On a drone's folding propeller, each of the two blades swings on a steel sleeve between a hub bar below and this piece above. The sleeves are 8 mm thick and stand 28 mm either side of the shaft's axis, with an M5 bolt through each that draws sleeve, bar and this piece together. Round the top of each sleeve lies a wave washer 16 mm across, which bears on this piece's underside and presses the blade down on its friction washers. At 3,800 rpm a 40 g blade pulls outward with about 950 N, half of it at the upper end of its sleeve. Four M3 screws with 5.5 mm heads fix the bar to the motor on a 23 mm circle, at 45 degrees to the blades' line; they must lift straight out with the propeller still assembled. It runs in drizzle and dust. Making 1,200 a year is planned.

The two blades pull in opposite directions, so the piece is a tie between two bolts. A flat strip is right for that, 3 mm thick and 76 mm long, with 5.1 mm holes 56 mm apart for a close fit on the M5 bolts.

The motor screws set its waist. Their centres lie 8.1 mm from the blades' line and their heads reach in to 5.4 mm. A waist 9 mm wide stops at 4.5 mm, so the heads pass with 0.9 mm to spare and the propeller comes off whole.

That waist is the weakest section: 475 N over 9 × 3 = 27 mm² is 18 MPa, little for 7075 even though the load returns with every flight. Round the bolts the strip widens to 18 mm to back the 16 mm wave washers, with 1 mm to spare at each side; the bolts' 8.5 mm heads need less. Large radii join the widths without a notch.

It is milled on a carrier that is faced off afterwards, then tumbled and anodised. The shape is symmetrical, so it cannot be fitted the wrong way round.

The model, in CadQuery:

```python
"""Propeller clamp. Its waist lets the four motor screws out, so the propeller comes off whole."""

import cadquery as cq

BLADE_X = 28
CLAMP_T = 3

PROP_CLAMP_HOLES = [(-BLADE_X, 0), (BLADE_X, 0)]

side = [(11, 4.5), (20, 9), (BLADE_X + 10, 9)]
half = [(x, -y) for x, y in side] + side[::-1]

result = (
    cq.Workplane("XY")
    .polyline(half + [(-x, y) for x, y in reversed(half)])
    .close()
    .extrude(CLAMP_T)
    .edges("|Z")
    .fillet(8)
    .faces(">Z")
    .workplane(origin=(0, 0, CLAMP_T))
    .pushPoints(PROP_CLAMP_HOLES)
    .hole(5.1)
)
```
